The last gear of a toy's wheel drive sits on the wheel's axle. Distances run along the axle from a shoulder, toward the thinner end.

- Axle: steel, 1.5 mm over a knurl where this part sits, 2 mm beyond the shoulder. The part is pushed on from the thin end and must carry torque without a key.
- Pinion: nylon, 8 teeth of module 0.5, 20 degrees, profile shift +0.45, axis 7.9 mm away, from 0 to 2.4 mm. The ratio is 3 to 1.
- Beside the pinion, from 2.4 mm on, turns a wheel 13.4 mm across that must not be touched.
- Case wall 0.2 mm behind the shoulder, and round the part at 6.5 mm radius.
- 209 rpm; 8 mN·m running, 24 stalled, 75 when a child pushes the toy.
- Greased, indoors. 200,000 a year.

The hand's push sets the size. 75 mN·m at the 6 mm pitch radius is 12.5 N on the teeth. Sharp roots would be only 0.71 mm thick, 1.12 mm below a load at the tip, so their form factor would be 0.71² / (6 × 1.12 × 0.5) = 0.15. With a face of 2.15 mm that gives about 77 MPa, and acetal yields at about 65. So the roots have a radius of 0.3 mm. The weakest section then lies 0.93 mm below the load and is 0.72 mm thick, which makes the form factor 0.72² / (6 × 0.93 × 0.5) = 0.186. It brings the stress to about 63 MPa, which I accept for an occasional load, though with little to spare. The face can't grow much, since only 0.25 mm is left to the wheel next door.

The gear has 24 teeth, shifted by −0.45 to suit the pinion, and is 12.6 mm across. It presses onto the knurl with 0.08 mm of interference in a 1.42 mm bore and stops on the shoulder, so its place needs no gauge.

Between a 3.8 mm hub and a rim about 1 mm thick under the teeth, I sink the web to 1 mm. That evens out the walls, so the moulding shrinks round. It also gives the gate a place below the face that runs along the case.

CAD program (FreeCAD, mm):

```python
"""Axle gear. The axle's shoulder is at z = 3.1, and its thinner end points to -z."""

import math
import FreeCAD as App
import Part
from FreeCAD import Vector

PLAY = 0.2  # between moulded faces that run on each other
GRIP = 0.08
MODULE = 0.5
AXLE_TEETH = 24
SHIFT = 0.45
BACKLASH = 0.12
ROOT_R = 0.3  # at the teeth's roots, which would yield under a hand's push if they were sharp
GEAR_GAP = 0.25
GEAR_WEB = 1
GEAR_W = 1.4
CASE_DEPTH = 3.3
HUB_D = 3.8
AXLE_D = 1.5


def polar(r, degrees):
    return Vector(r * math.cos(math.radians(degrees)), r * math.sin(math.radians(degrees)), 0)


def gear_face(module, teeth, backlash, shift=0.0, addendum=1.0):
    """An involute wheel of 20 degrees, with a tooth along x."""
    pitch, pressure = module * teeth / 2, math.radians(20)
    base = pitch * math.cos(pressure)
    tip = pitch + module * (addendum + shift)
    root = pitch - module * (1.4 - shift)
    thickness = module * (math.pi / 2 + 2 * shift * math.tan(pressure)) - backlash / 2

    def roll(r):
        angle = math.acos(min(1.0, base / r))
        return math.tan(angle) - angle

    def half(r):
        return math.degrees(thickness / 2 / pitch + roll(pitch) - roll(r))

    edges = []
    for k in range(teeth):
        mid = 360 * k / teeth
        up, down = [[polar(r, mid + way * half(r)) for r in (base, (base + tip) / 2, tip)] for way in (-1, 1)]
        floor = [
            down[0],
            polar(root, mid + half(base) + 0.5),
            polar(root, mid + 360 / teeth - half(base) - 0.5),
            polar(base, mid + 360 / teeth - half(base)),
        ]
        edges.append(Part.Arc(*up).toShape())
        edges.append(Part.LineSegment(up[2], down[2]).toShape())
        edges.append(Part.Arc(*down[::-1]).toShape())
        edges += [Part.LineSegment(a, b).toShape() for a, b in zip(floor, floor[1:])]
    return Part.Face(Part.Wire(edges))


def press_bore(d, z0, z1, grip=GRIP, lead=0.2):
    """A bore that grips a shaft of d, with its lead-in at z0."""
    r = (d - grip) / 2
    bore = Part.makeCylinder(r, z0 - z1, Vector(0, 0, z1))
    return bore.fuse(Part.makeCone(r, r + lead, lead, Vector(0, 0, z0 - lead)))


def make_axle_gear():
    z0, z1, rim = GEAR_W / 2 + GEAR_GAP, CASE_DEPTH - PLAY, MODULE * (AXLE_TEETH / 2 - SHIFT) - 1.7
    section = gear_face(MODULE, AXLE_TEETH, BACKLASH, -SHIFT).translated(Vector(0, 0, z0))
    gear = section.extrude(Vector(0, 0, z1 - z0))

    # the upright edges nearest the axis are the corners of the tooth gaps
    upright = [e for e in gear.Edges if abs(e.CenterOfMass.z - (z0 + z1) / 2) < 0.01]
    distances = [math.hypot(e.CenterOfMass.x, e.CenterOfMass.y) for e in upright]
    roots = [e for e, r in zip(upright, distances) if r < min(distances) + 0.01]
    gear = gear.makeFillet(ROOT_R, roots)

    # ring-shaped recess between hub and rim
    floor = Vector(0, 0, z0 + GEAR_WEB)
    depth = z1 - z0 - GEAR_WEB
    recess = Part.makeCone(rim - 0.1, rim, depth, floor)
    recess = recess.cut(Part.makeCone(HUB_D / 2 + 0.1, HUB_D / 2, depth, floor))
    gear = gear.cut(recess)
    return gear.cut(press_bore(AXLE_D, z1, z0, lead=0.1))


result = make_axle_gear()
Part.show(result)
```
